- Fixed base of a floor-standing robot arm; it carries the shoulder joint and lets cables rise through its middle. 300 a year, indoors, IP54.
- Datum: floor plane and shoulder axis; +x is the rear.
- Floor: M16 bolts at (±100, ±100), 8 mm dowels at (-110, ±74).
- Shoulder reducer: Ø170 flange seated at height 178, twelve M6 on Ø158, first at 15°; its Ø116 back reaches 10 mm lower. A seal ring of 192 bore sits at height 216; the turning arm begins at 219.
- Rear cover plate: upright face at x = 105, opening 116 × 116 centred at height 92, M4 at y ±68 and heights 32, 92, 152.
- Bottom cover: Ø212 × 2, six M4 on Ø202, first at 30°, clear of the floor.
- Cable clamp under the reducer: M4 at (-80, 0) and (-68, 0). One earth screw, one M10×1 leak-test port.
- The arm's stop, 20 mm square, circles at radius 115, heights 203 to 219; it must be met 169.5° either way from the rear, with 17 kN.
- Tilting moment about 400 N m; torque 420 N m.

The reducer, the cable room and two openings call for a hollow body with a few accurate faces. At 300 a year that is a sand casting in A356, heat-treated to T6, poured upright round one main core and then milled.

- **Foot:** 268 mm square with clipped corners, so the bolts stand outside the barrel. It rests on four corner pads and two small ones at the sides, so little has to be milled flat. Tilting across a diagonal loads a bolt with only 400 / 0.283 = 1.4 kN.
- **Barrel:** Ø244 at the root, 9 mm wall, narrowing above to a neck that follows the joint.
- **Deck:** 14 mm thick under the reducer, enough for the M6 threads. A bore of 170.04 centres the flange.
- **Stop lug:** about 19 mm wide, at the front. With the 20 mm stop at radius 115 it gives the angle asked. It is about 36 mm tall where it joins the barrel, so 17 kN on a 13 mm lever bends it with 221,000 / (36 × 19² / 6) = 102 MPa. The stop also bears about 11.5 mm above the middle of that root and twists it with 17,000 × 11.5 / (0.243 × 36 × 19²) = 62 MPa; together that is √(102² + 3 × 62²) = 148 MPa. Sand-cast A356 bears this only in T6, where it yields at about 165 MPa; as cast it yields at about 85, so the drawing must ask for T6.
- **Covers:** steps 1 mm deep take the gaskets, so both plates seat on bare metal and are earthed.

CAD program (CadQuery, mm):

```python
"""Pedestal."""

import math
import cadquery as cq

STOCK = 2.5  # on machined faces of castings
DRAFT = math.tan(math.radians(1.5))
LEAD_IN = 0.5
GASKET_GAP = 1
PITCH = {4: 0.7}


def polar(radius, angle):
    return radius * math.cos(math.radians(angle)), radius * math.sin(math.radians(angle))


def ring(circle, count, start=0):
    return [polar(circle / 2, start + 360 * k / count) for k in range(count)]


def four(a, b, about=(0, 0)):
    return [(about[0] + sa * a, about[1] + sb * b) for sa, sb in ((1, 1), (-1, 1), (-1, -1), (1, -1))]


AXIS = [(0, 0)]
REDUCER = dict(d=170, seat=54, back=116, outer=ring(158, 12, 15), screw=6)
OUTPUT_Z = 232
SEAT_Z = OUTPUT_Z - REDUCER["seat"]
SEAM_Z = 216
SEAL_SPIGOT = 2
SEAL = 192
MARK_LENGTH, MARK_D = 9, 2
FOOT, FOOT_CLIP, FOOT_TOP, FOOT_PAD, FOOT_PAD_FROM, FOOT_R = 268, 33, 21, 4, 84, 5
FOOT_BOLTS, FOOT_BOLT_D, FOOT_SPOT_D, FOOT_SPOT_Z = four(100, 100), 18, 34, 19
FOOT_DOWELS, FOOT_DOWEL_D = [(-110, -74), (-110, 74)], 8
BARREL = [(122, FOOT_TOP), (119, 167), (118, 167.3), (117.9, 171), (104.5, 199.5), (102, 200), (101.3, SEAM_Z + SEAL_SPIGOT + STOCK)]
BARREL_WALL, BARREL_FILLET, DECK = 9, 8, 14
LUG_REACH, LUG_WIDTH, LUG_KNEE, LUG_ROOT = 133, 20, 199, (110, 178)
REAR_X, REAR_WALL, REAR_PAD, REAR_TOP = 105, 13, 152, 163
REAR_Z = 92
REAR_WINDOW = (116, 116)
REAR_SCREWS, REAR_STEP = [(y, z) for y in (-68, 68) for z in (-60, 0, 60)], 6  # the gasket lies in a step round the window
BOTTOM_OPENING = 180
BOTTOM_STEP = 194
BOTTOM_RECESS = 214
BOTTOM_Z = 6
BOTTOM_SCREWS = ring(202, 6, 30)
PLUG_THREAD = 10
PLUG_SPOT = 18
PLUG_LENGTH = 5.5
EARTH_STUD, EARTH_THREAD = [(0, 70)], 8.5  # under the deck
BASE_PLUG_ANGLE, BASE_PLUG_Z, BASE_PLUG_SEAT = -68, 173, 113
PORT_POCKET_R, PORT_POCKET_D, PORT_POCKET_TOP = 97, 12, 180  # the port ends in a cored pocket outside the reducer's seat
BASE_GUIDE_HOLES = [(-80, 0), (-68, 0)]
COVER_THREAD = {"bottom": 7.5, "rear": 8.5}  # blind, so that none passes a gasket

XY = cq.Workplane("XY")
REAR = cq.Workplane("YZ", origin=(REAR_X, 0, REAR_Z))
BASE_PLUG = cq.Workplane(
    cq.Plane(
        origin=(*polar(BASE_PLUG_SEAT, BASE_PLUG_ANGLE), BASE_PLUG_Z),
        xDir=(*polar(1, BASE_PLUG_ANGLE + 90), 0),
        normal=(*polar(1, BASE_PLUG_ANGLE), 0),
    )
)


def plan(centres, radius, z):
    """The outline round equal circles, given counterclockwise."""
    ends = centres[1:] + centres[:1]
    normals = []
    for a, b in zip(centres, ends):
        span = math.dist(a, b)
        normals.append(((b[1] - a[1]) / span, (a[0] - b[0]) / span))

    def on_circle(centre, way):
        reach = radius / math.hypot(*way)
        return centre[0] + reach * way[0], centre[1] + reach * way[1]

    outline = cq.Workplane("XY", origin=(0, 0, z)).moveTo(*on_circle(centres[0], normals[0]))
    for end, n, following in zip(ends, normals, normals[1:] + normals[:1]):
        middle = (n[0] + following[0], n[1] + following[1])
        outline = outline.lineTo(*on_circle(end, n)).threePointArc(on_circle(end, middle), on_circle(end, following))
    return outline.close().val()


def drafted(centres, radius, z0, z1):
    """A loft between two plans, the second smaller by the draft."""
    sections = [plan(centres, radius, z0), plan(centres, radius - abs(z1 - z0) * DRAFT, z1)]
    return cq.Workplane(obj=cq.Solid.makeLoft(sections, True))


def oblong(length, width, radius, about=(0, 0)):
    return four(length / 2 - radius, width / 2 - radius, about)


def turned(points, rounds=()):
    """A polygon in (radius, height), revolved; rounds: (corner's number, radius)."""
    sketch = cq.Sketch().polygon([*points, points[0]])
    for number, radius in rounds:
        corner = cq.selectors.NearestToPointSelector((*points[number], 0))
        sketch = sketch.reset().vertices(corner).fillet(radius)
    return cq.Workplane("XZ").placeSketch(sketch.reset()).revolve(360, (0, 0, 0), (0, 1, 0))


def block(xs, ys, zs):
    (x0, x1), (y0, y1), (z0, z1) = xs, ys, zs
    return cq.Workplane("XY", origin=(x0, y0, z0)).box(x1 - x0, y1 - y0, z1 - z0, centered=False)


def hole(points, d, z0, z1, on=XY):
    return on.workplane(offset=z0).pushPoints(points).circle(d / 2).extrude(z1 - z0)


def tapped(body, points, size, mouth, depth, on=XY):
    """Blind threads, drilled three pitches deeper; the depth is signed."""
    drilled = depth + math.copysign(3 * PITCH[size], depth)
    body = body.cut(hole(points, size, mouth, mouth + depth, on))
    return body.cut(hole(points, round(size - PITCH[size], 1), mouth, mouth + drilled, on))


def window(grow, depth):
    length, width = REAR_WINDOW
    sketch = cq.Sketch().rect(length + 2 * grow, width + 2 * grow).vertices().fillet(8 + grow).reset()
    return REAR.placeSketch(sketch).extrude(-depth)


def stop_lug():
    lug = drafted(oblong(40, LUG_WIDTH + 1, 3, (20 - LUG_REACH, 0)), 3, LUG_ROOT[1], BARREL[-1][1])
    slope = [(-LUG_REACH - 1, LUG_KNEE), (-LUG_REACH - 1, LUG_ROOT[1] - 1), (-LUG_ROOT[0], LUG_ROOT[1] - 1)]
    lug = lug.cut(cq.Workplane("XZ").polyline(slope).close().extrude(LUG_WIDTH, both=True))
    return lug.edges().filter(lambda e: LUG_ROOT[1] + 1 < e.BoundingBox().zmax < LUG_KNEE + 1).fillet(2)


def pedestal_skin():
    edge, clip, pad = FOOT / 2 - FOOT_R, FOOT / 2 - FOOT_CLIP - 2, FOOT_PAD_FROM + FOOT_R
    corners = [(edge, clip), (clip, edge), (-clip, edge), (-edge, clip), (-edge, -clip), (-clip, -edge), (clip, -edge), (edge, -clip)]
    root, top = BARREL[0][0], BARREL[-1][1]
    skin = drafted(corners, FOOT_R, FOOT_PAD, FOOT_TOP).edges(">Z").fillet(2)
    foot_pad = drafted([(edge, clip), (clip, edge), (pad, edge), (pad, pad), (edge, pad)], FOOT_R, FOOT_PAD, -STOCK)
    for angle in range(0, 360, 90):
        skin = skin.union(foot_pad.rotate((0, 0, 0), (0, 0, 1), angle))
    for y in (edge - 4, 4 - edge):
        skin = skin.union(cq.Workplane(obj=cq.Solid.makeCone(13 / 2, 14 / 2, FOOT_PAD + STOCK, cq.Vector(0, y, -STOCK))))
    skirt = root + BARREL_FILLET + 0.5
    outline = [(0, FOOT_TOP - 2), (skirt, FOOT_TOP - 2), (skirt, FOOT_TOP), *BARREL, (0, top)]
    skin = skin.union(turned(outline, rounds=[(3, BARREL_FILLET), (6, 8), (7, 1.5)]))
    # Flat for the rear plate
    skin = skin.union(drafted(oblong(40, REAR_PAD + 6, 4, (REAR_X + STOCK - 16, 0)), 4, FOOT_TOP - 1, REAR_TOP))
    # Stop lug of J1
    skin = skin.union(stop_lug())
    junction = cq.selectors.BoxSelector((-115, -12, LUG_ROOT[1] + 1), (-95, 12, top + 1), boundingbox=True)
    skin = skin.edges(junction).fillet(2)
    # Zero mark
    mark_z = SEAM_Z - MARK_LENGTH
    mark = cq.Solid.makeCone(MARK_D / 2, (MARK_D + 0.8) / 2, MARK_LENGTH + 2 * STOCK, cq.Vector(0, -BARREL[-1][0] - 0.5, mark_z))
    return skin.cut(cq.Workplane(obj=mark))


def pedestal_room():
    under = SEAT_Z - DECK
    wide, narrow = BARREL[0][0] - BARREL_WALL, BARREL[1][0] - BARREL_WALL
    mouth, waist = BOTTOM_OPENING / 2, REDUCER["back"] / 2 + 4
    outline = [(0, -10), (mouth, -10), (mouth, FOOT_TOP - 3), (wide, FOOT_TOP - 3), (narrow, under), (waist, under)]
    outline += [(waist, SEAM_Z + 10), (0, SEAM_Z + 10)]
    room = turned(outline, rounds=[(3, 5), (4, 8)])
    return room.cut(block((REAR_X - REAR_WALL, FOOT), (-FOOT, FOOT), (0, under + 1)))


top, under = SEAM_Z + SEAL_SPIGOT, SEAT_Z - DECK
body = pedestal_skin().cut(pedestal_room())
pocket = cq.Solid.makeCone(
    (PORT_POCKET_D + 1) / 2,
    PORT_POCKET_D / 2,
    PORT_POCKET_TOP - under + 2,
    cq.Vector(*polar(PORT_POCKET_R, BASE_PLUG_ANGLE), under - 2),
)
body = body.cut(cq.Workplane(obj=pocket))

# Foot: M16 bolts on a 200 mm square, two 8 H7 dowels
body = body.cut(block((-FOOT, FOOT), (-FOOT, FOOT), (-10, 0)))
body = body.cut(hole(FOOT_BOLTS, FOOT_BOLT_D, 0, FOOT_TOP))
body = body.cut(hole(FOOT_BOLTS, FOOT_SPOT_D, FOOT_SPOT_Z, FOOT_TOP + 9))
body = body.cut(hole(FOOT_DOWELS, FOOT_DOWEL_D, 0, FOOT_TOP + 3))
body = body.cut(hole(AXIS, BOTTOM_RECESS, 0, BOTTOM_Z))
body = body.cut(hole(AXIS, BOTTOM_STEP, 0, BOTTOM_Z + GASKET_GAP))
body = tapped(body, BOTTOM_SCREWS, 4, BOTTOM_Z, COVER_THREAD["bottom"])
body = tapped(body, EARTH_STUD, 4, under, EARTH_THREAD)

# Reducer seat and the spigot of the seal
body = body.cut(block((-FOOT, FOOT), (-FOOT, FOOT), (top, top + 10)))
body = body.cut(cq.Workplane("XY", origin=(0, 0, SEAM_Z)).circle(FOOT).circle(SEAL / 2).extrude(SEAL_SPIGOT))
bore = (REDUCER["d"] + 0.04) / 2
body = body.cut(turned([(0, SEAT_Z), (bore, SEAT_Z), (bore, top - LEAD_IN), (bore + LEAD_IN, top), (0, top)]))
body = body.cut(hole(REDUCER["outer"], REDUCER["screw"], SEAT_Z, under - 1))
body = body.cut(hole(BASE_GUIDE_HOLES, 4, SEAT_Z, under - 1))

# Rear plate
body = body.cut(block((REAR_X, FOOT), (-REAR_PAD, REAR_PAD), (FOOT_TOP, REAR_TOP)))
body = body.cut(window(0, REAR_WALL + 5))
body = body.cut(window(REAR_STEP, GASKET_GAP))
body = tapped(body, REAR_SCREWS, 4, 0, -COVER_THREAD["rear"], REAR)

# Plug
body = body.cut(hole(AXIS, PLUG_SPOT, 0, 12, BASE_PLUG))
body = body.cut(hole(AXIS, PLUG_THREAD, 0, -PLUG_LENGTH - 2, BASE_PLUG))
body = body.cut(hole(AXIS, PLUG_THREAD - 1, 0, PORT_POCKET_R - BASE_PLUG_SEAT, BASE_PLUG))

result = body
```
